Inside a welding transformer, current and cooling water must cross from one flat copper turn to the next.

1. The turns' facing surfaces are parallel and 22.2 mm apart.
2. Each turn ends in a nose 26 mm high with 3 mm corner radii. The water passes through the middle of the nose.
3. Along the case there are 15.9 mm between the coils' insulation behind and the terminal pads in front. Touch neither.
4. It carries 7,000 A at 50% duty, and 4 litres of water a minute at 4 bar.
5. The joints must be watertight and stay in line while they are made.

We need 150 a year.

A solid copper block does both jobs. I mill it from bar to 13 × 26 mm and 22.2 mm long, with 3 mm corners to match the noses. The 13 mm leaves nearly 3 mm in all to the insulation and the pads.

A 6.5 mm bore through the middle passes the water at 2 m/s and leaves 3.25 mm of wall at its sides. Two 3.2 mm holes, 8.5 mm above and below it, take pins that run on into both turns. They keep the stack in line in the brazing furnace.

After these holes about 281 mm² of copper is left, or 25 A/mm². Over such a short length that costs only some 33 W at half duty, which the water takes away. Tumbling removes burrs that would hold the brazed faces apart.

The part in FreeCAD (millimetres):

```python
"""Bridge. Carries current and water from one turn to the other."""

import FreeCAD as App
import Part
from FreeCAD import Vector

WIRE_W = 10
TAPE_T = 0.05
COIL_W = WIRE_W + 2 * TAPE_T
BARRIER_T = 0.5
STACK_PLAY = 0.25  # on each side of the two middle coils, which go in between the brazed turns; the resin fills it
TURN_GAP = 2 * (COIL_W + BARRIER_T + STACK_PLAY) + BARRIER_T
BRIDGE_W = 13
BRIDGE_H = 26
BRIDGE_R = 3
BRIDGE_HOLE = 6.5
BRAZE_PIN_HOLE = 3.2
BRIDGE_PIN_V = 8.5
BRIDGE_PINS = [(0, s * BRIDGE_PIN_V) for s in (-1, 1)]

bridge = Part.makeBox(BRIDGE_W, BRIDGE_H, TURN_GAP, Vector(-BRIDGE_W / 2, -BRIDGE_H / 2, 0))
corners = [e for e in bridge.Edges if abs(e.CenterOfMass.z - TURN_GAP / 2) < 0.01]
bridge = bridge.makeFillet(BRIDGE_R, corners)

holes = [Part.makeCylinder(BRIDGE_HOLE / 2, TURN_GAP + 2, Vector(0, 0, -1))]
for x, y in BRIDGE_PINS:
    holes.append(Part.makeCylinder(BRAZE_PIN_HOLE / 2, TURN_GAP + 2, Vector(x, y, -1)))

result = bridge.cut(holes)
Part.show(result)
```
